- The curved squeegee of a scrubber-dryer has a rubber lip, 3 mm thick, on the front of an aluminium channel. This part clamps that lip along its length.
- Datum: the centre of the bow, and the lip's lower edge as height 0.
- The lip's free face is concave, at 813 mm radius, and ends 18° to each side of the middle. The lip is 38 mm high; the channel behind it spans 20 to 38 mm.
- The channel has M4 threads at ±3.2°, ±9.6° and ±16°, 27 mm high.
- Load: even pressure on the rubber, and a few tens of newtons of lip drag.
- Always wet, with detergent.
- It is handled at every change of rubber.
- 2,000 a year.

A clamp on a bow this long is simply a strip. I laser-cut it from 1.5 mm stainless 304, because its edges and holes stay wet, and paint it.

The strip is rolled so that its outer face has the lip's 813 mm radius. Pulled into the bow from flat, it would carry 193,000 × 0.75 / 812 = 178 MPa all the time, and would spring straight at each change of rubber.

It covers heights 19 to 35 mm, and so presses the lip against most of the channel's wall. Six 4.5 mm holes match the threads, about 91 mm apart.

People handle the strip often, so its outer edges are broken by 0.25 mm. It is too long and limp to tumble, so a brush does that.

The part in CadQuery (millimetres):

```python
"""Front strap."""

import math
import cadquery as cq

CLEAR = {3: 3.4, 4: 4.5, 5: 5.5, 6: 6.6, 8: 9, 10: 11}  # clearance holes
BOW_R = (816, 850)
BOW_ANGLE = 18
BLADE_T, STRAP, BLADE_SCREW_Z, BLADE_SCREWS = 3, (1.5, 19, 35), 27, (-16, -9.6, -3.2, 3.2, 9.6, 16)
STRAP_BREAK = 0.25  # the strap is handled at each change of rubber, so its outer edges are broken
UP = (0, 0, 1)


def polar(radius, degrees):
    return (radius * math.cos(math.radians(degrees)), radius * math.sin(math.radians(degrees)))


def curved_strip(radius, t, z0, z1, half_angle, holes, hole_z, edge_break):
    """A rolled strip about the z axis, centred on +x, with clearance holes for M4."""
    strip = (
        cq.Workplane("XY", origin=(0, 0, z0))
        .moveTo(*polar(radius + t, -half_angle))
        .threePointArc((radius + t, 0), polar(radius + t, half_angle))
        .lineTo(*polar(radius, half_angle))
        .threePointArc((radius, 0), polar(radius, -half_angle))
        .close()
        .extrude(z1 - z0)
        .edges()
        .chamfer(edge_break)
    )
    for angle in holes:
        place = cq.Plane(origin=(*polar(radius - 1, angle), hole_z), xDir=UP, normal=(*polar(1, angle), 0))
        strip = strip.cut(cq.Workplane(place).circle(CLEAR[4] / 2).extrude(t + 2))
    return strip


FRONT_STRAP = (BOW_R[0] - BLADE_T - STRAP[0], *STRAP, BOW_ANGLE, BLADE_SCREWS, BLADE_SCREW_Z)

result = curved_strip(*FRONT_STRAP, STRAP_BREAK)
```
